A curved squeegee dries the floor behind a cleaning robot, and this part presses its front rubber blade evenly against the squeegee body. The blade's front face has a radius of 334 mm over 38° to either side of the middle; the blade is 3 mm thick and 52.5 mm tall, and M4 bolts cross it 43.5 mm above its lower edge at 5.5°, 21° and 35° on both sides. Drag at the blade's edge reaches 35 N in either direction, in dirty water and detergent. Yearly need: 4,000.

Bolts alone would pinch the rubber at six points and let it lift between them. A strip over the whole arc spreads the clamp. It stands in dirty water, so it is 304 stainless, laser cut flat with its holes and then rolled to an outer radius of 334.

It is 18 tall, centred on the bolts, and 1.5 thick. When drag pushes the blade forward, blade and strip tip about the blade's upper edge, 9 above the bolts and 52.5 above the drag. The bolts then hold the strip back with 35 × 52.5 / 9 = 204 N over 442 of arc, or 0.46 N/mm. The widest bolt gap is 15.5°, about 90. Bending is at most 0.46 × 90² / 8 = 466 N mm. Across a bolt hole, where 13.5 of height is left, that makes 466 / (13.5 × 1.5² / 6) = 92 MPa, which 304 bears easily.

The six holes are 4.5 across and leave 6.75 of metal above and below.

The model, in FreeCAD:

```python
"""Front strap, where it lies in the robot with the squeegee raised: the blade's lower edge is at z = 25, the arc's centre at x = 0, y = -134, and the front is toward -y."""

import math
import FreeCAD as App
import Part
from FreeCAD import Vector

Z = Vector(0, 0, 1)
M4_CLEAR = 4.5
SQUEEGEE_Y = 217
SQUEEGEE_R = 351
SQUEEGEE_ARC = 38
SQUEEGEE_HALF = 14
BLADE_T = 3
BOLT_Z, BOLT_ANGLES, STRAP_T, STRAP_H = 68.5, (-35, -21, -5.5, 5.5, 21, 35), 1.5, 18

SQUEEGEE = Vector(0, SQUEEGEE_Y - SQUEEGEE_R, 0)


def arc_band(offset, t, z0, z1, angle):
    """A band from offset to offset + t from the squeegee's arc, swept to that angle on either side."""
    base = SQUEEGEE + Vector(0, 0, z0)
    sector = Part.makeCylinder(SQUEEGEE_R + offset + t, z1 - z0, base, Z, 2 * angle)
    sector.rotate(SQUEEGEE, Z, 90 - angle)
    core = Part.makeCylinder(SQUEEGEE_R + offset, z1 - z0 + 2, base - Z, Z)
    return sector.cut(core)


def bolt_holes():
    holes = []
    for angle in BOLT_ANGLES:
        a = math.radians(angle)
        outward = Vector(math.sin(a), math.cos(a), 0)
        start = SQUEEGEE + outward * (SQUEEGEE_R - 25) + Vector(0, 0, BOLT_Z)
        holes.append(Part.makeCylinder(M4_CLEAR / 2, 50, start, outward))
    return holes


offset = -SQUEEGEE_HALF - BLADE_T - STRAP_T
t = STRAP_T
z0 = BOLT_Z - STRAP_H / 2
z1 = BOLT_Z + STRAP_H / 2

result = arc_band(offset, t, z0, z1, SQUEEGEE_ARC).cut(bolt_holes())
Part.show(result)
```
